- 240 a year, for a crawler whose wheels are changed in the field.
- This part carries a wheel on its axle. Datum: the plane where the axle's taper is 15 mm in diameter.
- Axle: taper 1:10, narrowing outward, 18.5 long, with an M6 thread in its end. A 4 x 4 x 12 key is centred 9.5 from the datum, its top 8.7 from the axis.
- A fixed seal housing ends 1 mm inboard of the datum.
- Wheel: seats on a flat face 6 mm outboard of the datum; centring bore 25, 14.5 deep; two 6.1 holes on a 40 circle, 7 deep.
- One M6 screw through the wheel clamps everything with about 6 kN.
- Torque: up to 21 N m, both ways. Sewage and grit.

The joint has to pass 21 N m in both directions without working loose, and release a wheel after one screw. I turn the flange from 316, which stands the sewage bare, and broach the keyway.

The bore matches the 1:10 taper. At 6 kN and friction of 0.1 the taper grips with 0.1 x 40 kN x 7 mm = 28 N m, so the key is only a second safeguard. The flange is 20 mm long and the axle ends 1.5 mm inside it, so the screw can always draw the taper tight.

A 52 mm disc, 6 mm thick, gives the wheel a broad seat. The pilot is 24.94 mm in diameter and 14 long, which leaves 0.5 mm at the bottom of the wheel's bore; the clamping force then goes through the disc. Two holes of 5.98 mm hold pressed 6 mm drive pins. At 21 N m each pin carries 525 N.

The part in FreeCAD (millimetres):

```python
"""Wheel flange."""

import math
import FreeCAD as App
import Part
from FreeCAD import Vector

LEAD = 0.5  # lead-in chamfer
PLAY = 0.06
GRIP = 0.02  # off the hole of a dowel that is pressed
FLANGE_Y = 96.5
TAPER_D, TAPER = 15, 1 / 10  # at the flange's back
TAPER_KEY_B = 4
TAPER_KEY_TOP = 8.9
FLANGE_D = 52
FLANGE_T = 6
PILOT_D = 25
PILOT_L = 14
DRIVE_PCD = 40
DRIVE_PIN = 6
Z = Vector(0, 0, 1)


def circle_of(radius, count, start=0):
    return [(radius * math.cos(a), radius * math.sin(a)) for a in (math.radians(start + 360 * k / count) for k in range(count))]


def bored(x, y, top, d, depth, lead=LEAD):
    hole = Part.makeCylinder(d / 2, depth, Vector(x, y, top - depth))
    return hole.fuse(Part.makeCone(d / 2, d / 2 + lead, lead, Vector(x, y, top - lead)))


def section_of(profile):
    """Half the section of a round piece, from points (radius, z)."""
    points = [Vector(r, 0, z) for r, z in profile]
    return Part.Face(Part.makePolygon(points + points[:1]))


def taper_r(y):
    return (TAPER_D - TAPER * (y - FLANGE_Y)) / 2


def hub_keyway(floor, width):
    return Part.makeBox(floor, width, 100, Vector(0, -width / 2, -50))


def flange_profile():
    r, pilot, top = FLANGE_D / 2, (PILOT_D - PLAY) / 2, FLANGE_T + PILOT_L
    return [(TAPER_D / 2 + 0.3, 0), (r - LEAD, 0), (r, LEAD), (r, FLANGE_T - LEAD), (r - LEAD, FLANGE_T), (pilot, FLANGE_T), (pilot, top - 1), (pilot - 1, top),
            (taper_r(FLANGE_Y + top), top), (taper_r(FLANGE_Y + 0.3), 0.3)]


DRIVE_PINS = circle_of(DRIVE_PCD / 2, 2)

flange = section_of(flange_profile()).revolve(Vector(0, 0, 0), Z, 360)
flange = flange.cut(hub_keyway(TAPER_KEY_TOP, TAPER_KEY_B))
for x, y in DRIVE_PINS:
    flange = flange.cut(bored(x, y, FLANGE_T, DRIVE_PIN - GRIP, FLANGE_T, 0.3))

result = flange.removeSplitter()
Part.show(result)
```
